A robot joint is locked by a hardened 5 mm pin that slides into the path of a toothed star on the motor shaft. The star strikes the pin sideways. This part supports the pin so that the solenoid behind it takes none of the blow.
- Datum: the flat aluminium deck it stands on. The pin's axis runs 4.5 mm above it.
- The pin slides 2.5 mm and must never bind; its spring pushes with only 0.8 N.
- Along the pin there are 8.5 mm between the star's tips and the solenoid's face. Across it the room is 42 mm wide, and a circuit board hangs 13 mm above the deck. Under the board a code ring turns with the motor shaft, its underside 9.7 mm above the deck; it reaches up to 3.5 mm past the star's tips.
- The star pushes with up to 170 N while it slips, after a sharper first blow, from either side.
- The deck is 9 mm thick. 1,500 a year.

The blow comes sideways, close to the star, so the support should start as near to the teeth as it can. I fill 8 mm of the 8.5 mm room and leave 0.5 mm to the tips. The pin then overhangs by no more than its 2.5 mm stroke.

The hole is reamed to 5.04 mm: close enough to hold the pin straight, loose enough for a 0.8 N spring. It runs through a boss 10 mm wide and 9 mm high, with 2 mm of metal above and below. The boss can't be higher: the code ring turns 0.7 mm above it. Repeated blows on so thin a wall call for quenched and tempered 42CrMo4, milled from flat bar.

A 4 mm thick foot spreads the load into the soft deck. Two M4 screws, 9 mm either side of the pin, hold it down. Two 3 mm dowels at 15 mm take the side force, because screws in clearance holes could creep and bring the pin out of line.

CAD program (CadQuery, mm):

```python
"""Brake guide. Takes the star's blow on the pin into the housing, so that the solenoid bears none of it."""

import cadquery as cq

CLEARANCE = {3: 3.4, 4: 4.5, 5: 5.5, 6: 6.6, 8: 9, 10: 11}
PLAY = 0.04
FINE_PLAY = 0.02
KEY = 3
COIL_HEIGHT = 15
COIL_SUNK = 3
PIN_D = 5
PIN_LEVEL = COIL_HEIGHT / 2 - COIL_SUNK
GUIDE_LENGTH, GUIDE_SPAN, GUIDE_HEIGHT, GUIDE_BOSS, GUIDE_FOOT, GUIDE_SCREWS, GUIDE_DOWELS = 8, 37, 9, 10, 4, 9, 15


def guide_seats(y):
    return [(GUIDE_LENGTH / 2, side * y) for side in (1, -1)]


foot = (
    cq.Workplane("XY")
    .box(GUIDE_LENGTH, GUIDE_SPAN, GUIDE_FOOT, centered=(False, True, False))
    .faces(">Z").workplane(origin=(0, 0, GUIDE_FOOT))
    .pushPoints(guide_seats(GUIDE_SCREWS)).hole(CLEARANCE[4])
    .faces(">Z").workplane(origin=(0, 0, GUIDE_FOOT))
    .pushPoints(guide_seats(GUIDE_DOWELS)).hole(KEY + FINE_PLAY)
)
boss = cq.Workplane("XY").box(GUIDE_LENGTH, GUIDE_BOSS, GUIDE_HEIGHT, centered=(False, True, False))

result = (
    foot.union(boss)
    .faces(">X").workplane(origin=(GUIDE_LENGTH, 0, PIN_LEVEL))
    .hole(PIN_D + PLAY)
)
```
